- Clamps a heater's 0.5 mm² ferruled lead onto a brass bar, once, for the life of the heater.
- Datum: the web on which the lead stops. The lead comes toward it along the floor.
- The bar gives a pocket 8.6 mm high between floor and shelf. The chamber ends 11.8 mm from the web and is 7.4 mm wide.
- There are two wire lanes, 1.8 mm to each side of the middle; either must clamp by itself.
- Between the lanes a release blade for another clamp, 1.2 x 4.4 mm, passes from floor to shelf, centred 4 mm from the web. It must move freely.
- No tool for inserting the lead; a pull must not draw it out.
- Yearly number: 40,000.

The blade cuts the pocket in two, so the spring becomes two legs on a common back. A 1.4 mm slot runs its whole length, and a bridge 2 mm wide joins the halves just beyond the blade. Each leg is 2.65 mm wide and yields alone.

Stainless spring strip, 0.4 mm thick, is slotted, cropped and formed. The back is 8.8 mm long: its first 6.6 mm lie flat under the shelf, and the rest runs on past the flat, where the shelf bends up. A bow of 1.6 mm inner radius, four thicknesses, turns it into legs that slope down at 32° toward the web. The ferrule pushes a leg aside; the tip, bent to 55°, points the way the lead went in, so a pull makes it bite.

I estimate 8.9 N on the ferrule. With a lever of about 8 mm and a section modulus of 0.071 mm³ that is about 1000 MPa, so the strip is of 1700 MPa grade.

The model, in CadQuery:

```python
"""Twin spring, drawn upside down.

x runs away from the web and starts at the back's free end, 0.7 mm from the web.
z runs from the shelf's underside down to the floor; y = 0 is midway between the lanes.
"""

import math

import cadquery as cq

PLAY = 0.2
BACK_L = 21.5
TERM_END = 1.2
POLE_L = BACK_L - 2 * TERM_END
BLADE_T = 1.2
BLADE_L = 4.4
STRIP_W = 6.7
SLOT_W = BLADE_T + PLAY
BAR_R = 0.7
STOP_Y = 4
LEAF_T, LEAF_R, LEAF_ANGLE, TIP_ANGLE, TIP_L = 0.4, 1.6, 32, 55, 1.2
TWIN_BACK = 8.8
TWIN_LEG = 6.5
HEEL_Y = STOP_Y - BAR_R
SLOT_L, BRIDGE_L = HEEL_Y + BLADE_L / 2 + PLAY, 2


def chord(radius, heading, bend):
    """The step from start to end of an arc that sets off at heading and turns by bend, in degrees."""
    length = 2 * radius * math.sin(math.radians(abs(bend) / 2))
    way = math.radians(heading + bend / 2)
    return length * math.cos(way), length * math.sin(way)


def leaf_strip(back, leg):
    """Back, bow, leg, knee and tip of a clamp spring. The tip points inward, so that a pull tightens it."""
    bow, knee = 180 - LEAF_ANGLE, LEAF_ANGLE - TIP_ANGLE
    tip = bow + knee
    return (
        cq.Workplane("XZ")
        # outer side, from the back to the tip
        .hLine(back)
        .tangentArcPoint(chord(LEAF_R + LEAF_T, 0, bow))
        .polarLine(leg, bow)
        .tangentArcPoint(chord(LEAF_R, bow, knee))
        .polarLine(TIP_L, tip)
        .polarLine(LEAF_T, tip + 90)
        # inner side, from the tip to the back
        .polarLine(TIP_L, tip + 180)
        .tangentArcPoint(chord(LEAF_R + LEAF_T, tip + 180, -knee))
        .polarLine(leg, bow + 180)
        .tangentArcPoint(chord(LEAF_R, bow + 180, -bow))
        .hLine(-back)
        .close()
        .extrude(STRIP_W / 2, both=True)
    )


slot = cq.Workplane("XY").box(2 * POLE_L, SLOT_W, 2 * POLE_L)

# a bridge joins the two halves beside the blade
bridge = (
    cq.Workplane("XY")
    .box(BRIDGE_L, SLOT_W, LEAF_T, centered=(False, True, False))
    .translate((SLOT_L, 0, 0))
)

result = leaf_strip(TWIN_BACK, TWIN_LEG).cut(slot).union(bridge)
```
